- Closes the ring gap between a cabinet's top and the column head that comes up through it.
- Datum: the column's axis and the underside of the cabinet's top sheet.
- Column head: a round steel plate, Ø270 × 18. Its upper face stands 2.9 mm above the datum face.
- Cabinet: 1.9 mm sheet with a Ø280 hole. It is held down by M6 screws in 7.6 mm holes, so it can stand 0.8 mm off the axis any way.
- Nuts under the sheet begin 169 mm from the axis.
- The finished cabinet is lowered over the column, so this part has to pass the head on the way down.
- It should keep drips and dust out, and let column and cabinet move slightly against each other.
- 500 a year.

The part must give way as the cabinet comes down, then close on the steel. A flat ring of 2 mm EPDM can do both.

Its bore is Ø264, so the flat ring overlaps the column head by 3 mm a side. A bore of Ø269 would overlap by only 0.5 mm, and a cabinet that stands 0.8 mm off the axis would open a gap of 0.3 mm on one side, or more if the column leans. With Ø264, 2.2 mm of overlap are left on that side for a column that leans.

Inside the sheet's hole the ring has a free lip 8 mm wide. The head meets it in the last 4.9 mm of the cabinet's way down and turns it up. The lip stays bent over the head's upper edge: from the ring's underside at the hole, that edge is 7.0 mm away aslant, and 7.6 mm where the cabinet stands 0.8 mm off.

The outside is Ø320. That gives the adhesive a 20 mm wide band on the sheet round the Ø280 hole, and stays 9 mm clear of the nearest nut. Glued below the sheet, the ring is hidden from above except for its lip.

It is die cut from sheet. A moulded lip would need a tool of its own for 500 pieces a year and close the gap no better against drips.

The model, in CadQuery:

```python
"""Column collar. Its underside lies on z = 0, and the underside of the cabinet's sheet on z = 2."""

import cadquery as cq

TOP_PLATE_D = 270
COLLAR_W = 25
COLLAR_T = 2
COLLAR_LAP = 3  # the ring, drawn flat as it is cut, reaches so far inside the column head's rim; the head turns this lip up

result = (
    cq.Workplane("XY")
    .circle(TOP_PLATE_D / 2 + COLLAR_W)
    .circle(TOP_PLATE_D / 2 - COLLAR_LAP)
    .extrude(COLLAR_T)
)
```
